- Door half of a hinge on a bench drying cabinet; the door has two, 305 mm apart.
- Datum: the upright hinge axis at the hinge's mid-height.
- Door: its side face lies 11 mm inward from the axis, and its rear edge 1.5 mm forward of it. M3 screws enter the side face 11 mm forward of the axis, 12 mm above and below the middle.
- Pin: 3 mm, fixed in the frame's half; this part turns on it.
- Frame's half: two knuckles of 6.2 mm outside diameter, with 19 mm between them. A 0.5 mm nylon washer lies on the lower one and carries the door.
- Load: the door seal pushes with 148 N; the latches hold 76 N, so each hinge holds (148 - 76) / 2 = 36 N, forward.
- The door swings at least 110°. It is wiped with water and detergent.
- Make 4,000 a year.

The leaf has to hold 36 N on an axis 11 mm off the door, and turn freely after years of wiping. It is stamped from 1.5 mm 304 stainless strip and polished, so no coating can wear off in the knuckle.

- A flat foot with two 3.4 mm holes lies on the door's side. From there the strip turns out at 90° and curls round the pin.
- The curl turns 270° and its end comes back to within 0.1 mm of the upright, so the eye is nearly closed. Its 3.2 mm bore gives the pin 0.2 mm of play.
- The knuckle is 18 mm long. In the 19 mm gap that leaves 0.5 mm for the washer and 0.5 mm of end play.
- Above and below it the strip is cut back to 3.5 mm from the axis, which clears the other half's knuckles by 0.4 mm.
- The foot and upright keep the full 38 mm height. At the bend the stress is 36 x 10.25 / (38 x 1.5² / 6) = 26 MPa, well below yield.

The model, in FreeCAD:

```python
"""Door leaf."""

from math import copysign

import FreeCAD as App
import Part
from FreeCAD import Vector

M3_CLEAR = 3.4
HINGE_AT = (23.5, 11)
HINGE_L = 38
KNUCKLE_L = 18
LEAF_T, LEAF_FOOT, CURL_R, CURL = 1.5, 12.4, 1.6, 270
LEAF_RUNS = (LEAF_FOOT, (90, LEAF_T), HINGE_AT[1] - 2 * LEAF_T, (-CURL, CURL_R), LEAF_T)
LEAF_X = -(CURL_R + 2 * LEAF_T + LEAF_FOOT)
LEAF_NOTCH = CURL_R + LEAF_T + 0.4
LEAF_HOLES = [(-11, -12), (-11, 12)]


def direction(angle):
    return App.Rotation(Vector(0, 0, 1), angle).multVec(Vector(1, 0, 0))


def strip(start, heading, runs, t):
    """Bent sheet seen on edge: straight lengths and (angle, inside radius) in turn, along its middle."""
    right, left = [], []
    first = start - direction(heading + 90) * (t / 2)
    last = start + direction(heading + 90) * (t / 2)
    for run in runs:
        across = direction(heading + 90)
        if isinstance(run, tuple):
            angle, radius = run
            turn = copysign(radius + t / 2, angle)
            centre = start + across * turn
            for side, edges in ((-t / 2, right), (t / 2, left)):
                points = [centre - direction(heading + 90 + a) * (turn - side) for a in (0, angle / 2, angle)]
                edges.append(Part.Arc(*points).toShape())
            heading += angle
            start = centre - direction(heading + 90) * turn
        else:
            end = start + direction(heading) * run
            for side, edges in ((-t / 2, right), (t / 2, left)):
                edges.append(Part.LineSegment(start + across * side, end + across * side).toShape())
            start = end
    across = direction(heading + 90) * (t / 2)
    tip = Part.LineSegment(start - across, start + across).toShape()
    foot = Part.LineSegment(last, first).toShape()
    return Part.Face(Part.Wire(right + [tip] + left[::-1] + [foot]))


notches = [(s * HINGE_L / 2, HINGE_L - KNUCKLE_L) for s in (-1, 1)]

profile = strip(Vector(LEAF_X, LEAF_T / 2 - HINGE_AT[1], 0), 0, LEAF_RUNS, LEAF_T)
part = profile.translated(Vector(0, 0, -HINGE_L / 2)).extrude(Vector(0, 0, HINGE_L))
for middle, length in notches:
    corner = Vector(-LEAF_NOTCH, -LEAF_NOTCH, middle - length / 2)
    part = part.cut(Part.makeBox(2 * LEAF_NOTCH, 2 * LEAF_NOTCH, length, corner))
for x, z in LEAF_HOLES:
    part = part.cut(Part.makeCylinder(M3_CLEAR / 2, LEAF_T, Vector(x, -HINGE_AT[1], z), Vector(0, 1, 0)))

result = part
Part.show(result)
```
